Design the lower surround of a drone's hub, which keeps spray from coming in round the edge of the lower plate. Heights are from the arms' axes, where a cover meets it. The cover's outline has ends at 136.5 mm between rounded noses that reach 145 mm at x 84 on each side, sides bowed from 141.5 to 144.5 mm and corner flats at 168 mm, with 46 mm openings for the arm collars shared between both. It has a rebate 2.7 mm high in the inner half of its 2.2 mm wall.

The plate's underside is 27.5 mm down. It is an octagon, 125 mm to the flats and 158 mm on the diagonals, with M3 posts above 3.4 mm holes 117 mm out on the axes. Leg flanges under it, centred at x 117 and y 75 mm on each side, reach 29 mm inward, 17 mm outward and 28 mm fore and aft. Below them the leg sockets lean outward, to x 135.7 mm at 36 mm down. The cover's latch tongues hang 36 mm down at the front and 31 mm at the rear, 16 to 18 mm wide, with 7.6 mm buttons 24 mm down, cut flat 2.15 mm above their middles. Batteries pass 50 mm down. It lives in sun and crop chemicals; 1,500 a year.

The part is a ring with a shelf, moulded in ASA for the sun. The outer wall is 2.2 mm thick and 36 mm deep, and a 2.5 mm lip rises into the cover's rebate. A 1.6 mm shelf laps 4 mm under the plate's edge and leaves 0.5 mm round the leg flanges, so little spray can get past the plate's edge.

Four troughs hang below the shelf to 40 mm, clear of the batteries. Each has an 11 mm boss whose screw goes up through a 2.5 mm seat into a post. The front and rear troughs also house the latch tongues. Water that enters by a latch hole stays in its trough. From the front one it drains through a 2 mm weep hole, and from the rear one through two.

The latch holes are 8 mm and round outside for a pen, with a flat ledge inside for the button. A rib in the rear trough, 31.5 mm down, stops the longer front tongue if the cover is turned round. This rib also parts the trough's floor in two. With a weep hole on the right only, about 1 ml of spray would stand in the left half, 6 mm deep, so each half has its own, at x 8 and -8 and y -124.

The part in CadQuery (millimetres):

```python
"""Skirt."""

import math
import cadquery as cq

DRAFT = 1.0  # degrees, on moulded walls
CLEARANCE = {3: 3.4, 4: 4.5, 6: 6.6}  # screw holes
LEAD_IN = 0.5
ARM_Z = 502
ARM_ANGLES = (45, 135, 225, 315)
SHELL_WALL, SHELL_DRAFT = 2.2, 1.5
END_Y, CORNER_R, SIDE_X, SIDE_BULGE = 136.5, 168, 141.5, 3
RIDGE_X, RIDGE_Y, NOSE_X = 57, 131, 86.5
SHOULDER_CORNERS, NOSE_BLEND = (20, 14), 4  # radii at the nose and the side
SKIRT_H, SKIRT_TUCK = 36, 3.5
LAP_H, LAP_PLAY = 2.5, 0.2
NOTCH_D = 46
NICK_X, NICK = 83, (4, 1.2)  # in the lower edge of each nose
LUG_W, LUG_DROP = 28, 4
LUG_T, LUG_WALL, LUG_R, LUG_BOSS_D, LUG_BORE, WEEP = 2.5, 2, 110.5, 11, 7, (2, 124, 8)  # each lug is a closed trough with a weep hole (d, x, y)
SHELF_T, SHELF_LAP, SHELF_PLAY = 1.6, 4, 0.5  # closes the gap between skirt and lower plate
LATCH_Z, LATCH_D, LATCH_CHAMFER = -24, 8, 0.6
LATCH_CATCH = 1.5
LATCH_LEDGE = 2.4
LUG_RIB_Z = -31.5
COLLAR_T = 5
PLATE, PLATE_T, PLATE_GAP, PLATE_CORNER_R, PLATE_FILLET = 250, 2.5, 50, 158, 8
POST_R = 117
LEG_X = 117
LEG_Y = 75
GRIP_D = 30  # over a leg's socket
HIP_SCREWS = ((0, 22), (-23, 0), (0, -22))
HIP_LUG_R = 5
PLATE_Z = ARM_Z - PLATE_GAP / 2 - PLATE_T  # underside of the lower plate
SHELF_Z = PLATE_Z - ARM_Z
FAR = 400  # beyond any piece
ON_BASE = (True, True, False)
HIP_PLACES = [
    cq.Location((0, 0, 0), (0, 0, 1), turn) * cq.Location((LEG_X, y, 0))
    for turn in (0, 180)
    for y in (-LEG_Y, LEG_Y)
]


def tan(degrees):
    return math.tan(math.radians(degrees))


def about_z(solid, degrees):
    return solid.rotate((0, 0, 0), (0, 0, 1), degrees)


def moved_in(corners, inset):
    """The corners of a counter-clockwise polygon whose sides are all moved in by inset."""
    points, result = [cq.Vector(*corner) for corner in corners], []
    up = cq.Vector(0, 0, 1)
    for before, here, after in zip(points[-1:] + points, points, points[1:] + points):
        a, b = (up.cross((end - start).normalized()) for start, end in ((before, here), (here, after)))
        corner = here + (a + b) * (inset / (1 + a.dot(b)))
        result.append((corner.x, corner.y))
    return result


def rounded(sketch, corners):
    """The sketch with its corners (x, y, radius) rounded."""
    for x, y, *radius in corners:
        if radius:
            sketch = sketch.vertices(cq.NearestToPointSelector((x, y, 0))).fillet(radius[0]).reset()
    return sketch


def outline(*corners):
    """A polygon through (x, y), or (x, y, radius) where the corner is rounded."""
    return rounded(cq.Sketch().polygon([corner[:2] for corner in (*corners, corners[0])]), corners)


def shell_plan(inset, tuck=0):
    """The whole outline at the seam; tuck draws its long sides in."""
    corner = CORNER_R * math.sqrt(2)
    blend_x = RIDGE_X + (END_Y - RIDGE_Y) * (NOSE_X - RIDGE_X) / (corner - NOSE_X - RIDGE_Y)
    front = [(SIDE_X - tuck, corner - SIDE_X + tuck), (NOSE_X, corner - NOSE_X), (blend_x, END_Y)]
    right = [(x, -y) for x, y in front[::-1]] + front
    corners = moved_in(right + [(-x, -y) for x, y in right], inset)
    wire = (
        cq.Workplane("XY")
        .polyline(corners[:3])
        .threePointArc((corners[2][0] + SIDE_BULGE, 0), corners[3])
        .polyline(corners[4:9], includeCurrent=True)
        .threePointArc((corners[8][0] - SIDE_BULGE, 0), corners[9])
        .polyline(corners[10:], includeCurrent=True)
        .close()
        .val()
    )
    radii = [NOSE_BLEND + inset] + [radius - inset for radius in SHOULDER_CORNERS]
    radii = 2 * (radii + radii[::-1])
    return rounded(cq.Sketch().face(wire), [(x, y, radius) for (x, y), radius in zip(corners, radii)])


def skirt_body(inset):
    foot = shell_plan(inset + SKIRT_H * tan(SHELL_DRAFT), SKIRT_TUCK)
    return (
        cq.Workplane("XY")
        .placeSketch(shell_plan(inset), foot.moved(cq.Location((0, 0, -SKIRT_H))))
        .loft(ruled=True)
    )


def arm_notches():
    plane = cq.Plane(origin=(PLATE_CORNER_R, 0, 0), xDir=(0, 0, 1), normal=(1, 0, 0))
    notch = cq.Workplane(plane).circle(NOTCH_D / 2).extrude(CORNER_R + COLLAR_T - PLATE_CORNER_R)
    return [about_z(notch, angle) for angle in ARM_ANGLES]


def end_wall(z):
    """The inside of the shell's end wall at height z."""
    return END_Y - SHELL_WALL - abs(z) * tan(SHELL_DRAFT)


def lug_bores():
    """The screw wells under the skirt's four bosses."""
    seat, floor = SHELF_Z - LUG_T, -SKIRT_H - LUG_DROP
    well = (
        cq.Workplane("XZ")
        .polyline([
            (0, floor),
            (LUG_BORE / 2, floor),
            (LUG_BORE / 2 - 0.2, seat),
            (CLEARANCE[3] / 2, seat),
            (CLEARANCE[3] / 2, SHELF_Z),
            (0, SHELF_Z),
        ])
        .close()
        .revolve(360, (0, 0, 0), (0, 1, 0))
        .translate((POST_R, 0, 0))
    )
    return [about_z(well, angle - 45) for angle in ARM_ANGLES]


def lug_troughs(inset):
    """The four troughs under the shelf, inset from their outer skin; the snap tongues hang in two of them."""
    troughs, depth = [], SKIRT_H + LUG_DROP + SHELF_Z - (LUG_T if inset else 0)
    for angle, wall in zip(ARM_ANGLES, 2 * (SIDE_X + SIDE_BULGE - SKIRT_TUCK - LEAD_IN, END_Y)):
        edge, inner, half = wall - SKIRT_H * tan(SHELL_DRAFT) - LAP_PLAY / 2 - inset, LUG_R + inset, LUG_W / 2 - inset
        trough = (
            cq.Workplane("XY", origin=(0, 0, SHELF_Z))
            .placeSketch(outline((edge, -half), (edge, half), (inner, half, 5 - inset), (inner, -half, 5 - inset)))
            .extrude(-depth, taper=DRAFT)
        )
        troughs.append(about_z(trough, angle - 45))
    return troughs


def between_lugs():
    """The middle of the skirt, which the mould's core fills: it gives the troughs' inner ends their draft."""
    return (
        cq.Workplane("XY", origin=(0, 0, SHELF_Z))
        .placeSketch(octagon(LUG_R + LEAD_IN, LUG_R + LUG_W, PLATE_FILLET))
        .extrude(-SKIRT_H - LUG_DROP - SHELF_Z, taper=DRAFT)
    )


def latch_hole():
    """Round outside, where a pen pushes the button in, with a flat ledge inside."""
    wall, r = end_wall(LATCH_Z), LATCH_D / 2
    mouth = wall + SHELL_WALL - LATCH_CHAMFER
    ledge = cq.Workplane("XY", origin=(0, wall, LATCH_Z + LATCH_LEDGE)).box(
        LATCH_D, 2 * LATCH_CATCH, LATCH_D, centered=ON_BASE
    )
    return (
        cq.Workplane("XY", origin=(0, 0, LATCH_Z))
        .polyline([(0, wall - LEAD_IN), (r, wall - LEAD_IN), (r, mouth), (r + 1, mouth + 1), (r + 1, FAR), (0, FAR)])
        .close()
        .revolve(360, (0, 0, 0), (0, 1, 0))
        .cut(ledge)
    )


def make_skirt():
    foot, under, floor = SHELL_WALL + SKIRT_H * tan(SHELL_DRAFT), SHELF_Z - SHELF_T, LUG_T - SKIRT_H - LUG_DROP
    above_shelf = cq.Workplane("XY", origin=(0, 0, SHELF_Z)).box(FAR, FAR, FAR, centered=ON_BASE)
    room = skirt_body(SHELL_WALL).intersect(above_shelf)
    below_shelf = (
        cq.Workplane("XY")
        .placeSketch(*[
            shell_plan(foot + (SKIRT_H + z) * tan(DRAFT), SKIRT_TUCK).moved(cq.Location((0, 0, z)))
            for z in (-SKIRT_H, under)
        ])
        .loft(ruled=True)
    )
    skirt = skirt_body(0).cut(room).cut(below_shelf)

    # the shelf laps under the plate, and goes round the leg sockets
    shelf = cq.Workplane("XY", origin=(0, 0, under))
    plate_opening = octagon(PLATE / 2 - SHELF_LAP, PLATE_CORNER_R - SHELF_LAP, PLATE_FILLET)
    skirt = skirt.cut(shelf.placeSketch(plate_opening).extrude(SHELF_T))
    for hip in HIP_PLACES:
        skirt = skirt.cut(shelf.placeSketch(hip_opening().moved(hip)).extrude(SHELF_T))

    # lip inside the canopy
    lip = (
        cq.Workplane("XY")
        .placeSketch(shell_plan(SHELL_WALL / 2 + LAP_PLAY))
        .extrude(LAP_H)
        .cut(cq.Workplane("XY").placeSketch(shell_plan(SHELL_WALL)).extrude(LAP_H))
    )
    skirt = skirt.union(lip)

    for trough in lug_troughs(0):
        skirt = skirt.union(trough)
    for space in [*lug_troughs(LUG_WALL), between_lugs()]:
        skirt = skirt.cut(space)

    bosses = (
        cq.Workplane("XY", origin=(0, 0, floor))
        .polarArray(POST_R, 0, 360, 4)
        .circle(LUG_BOSS_D / 2)
        .extrude(SHELF_Z - floor, taper=DRAFT)
    )
    rib = (
        cq.Workplane("XY", origin=(0, (LUG_WALL - END_Y - POST_R) / 2, floor))
        .rect(LUG_WALL, END_Y - LUG_WALL - POST_R)
        .extrude(LUG_RIB_Z - floor, taper=DRAFT)
    )
    skirt = skirt.union(bosses).union(rib)
    for hole in lug_bores() + arm_notches():
        skirt = skirt.cut(hole)

    d, x, y = WEEP
    weep_holes = (
        cq.Workplane("XY", origin=(0, 0, floor))
        .pushPoints([(x, y), (-y, x), (-x, -y), (y, -x), (-y, -x)])  # the rib parts the rear trough, so its left half has a weep hole too
        .circle(d / 2)
        .extrude(-LUG_T)
    )
    nicks = (
        cq.Workplane("XY", origin=(0, 0, -SKIRT_H))
        .rarray(2 * NICK_X, 2 * (END_Y + NICK[0] * 2), 2, 2)
        .box(NICK[0], 4 * NICK[0], NICK[1], centered=ON_BASE)
    )
    latch = latch_hole()
    return skirt.cut(weep_holes).cut(latch).cut(about_z(latch, 180)).cut(nicks)


def hip_opening():
    """The outline of a hip's flange, with play all round."""
    (_, y), (x, _), _ = HIP_SCREWS
    flange = (
        (GRIP_D / 2 + 4, 0),
        (0, y + 2 * HIP_LUG_R - 1),
        (x - 2 * HIP_LUG_R + 2, 0),
        (0, -y - 2 * HIP_LUG_R + 1),
    )
    radii = (GRIP_D / 2 - 3, HIP_LUG_R, HIP_LUG_R, HIP_LUG_R)
    return outline(*[(*corner, radius + SHELF_PLAY) for corner, radius in zip(moved_in(flange, -SHELF_PLAY), radii)])


def octagon(half, diagonal, radius):
    """Flats at half on the axes, and at diagonal between them."""
    cut = diagonal * math.sqrt(2) - half
    corners = (
        (half, cut), (cut, half), (-cut, half), (-half, cut),
        (-half, -cut), (-cut, -half), (cut, -half), (half, -cut),
    )
    return outline(*[(x, y, radius) for x, y in corners])


result = make_skirt()
```
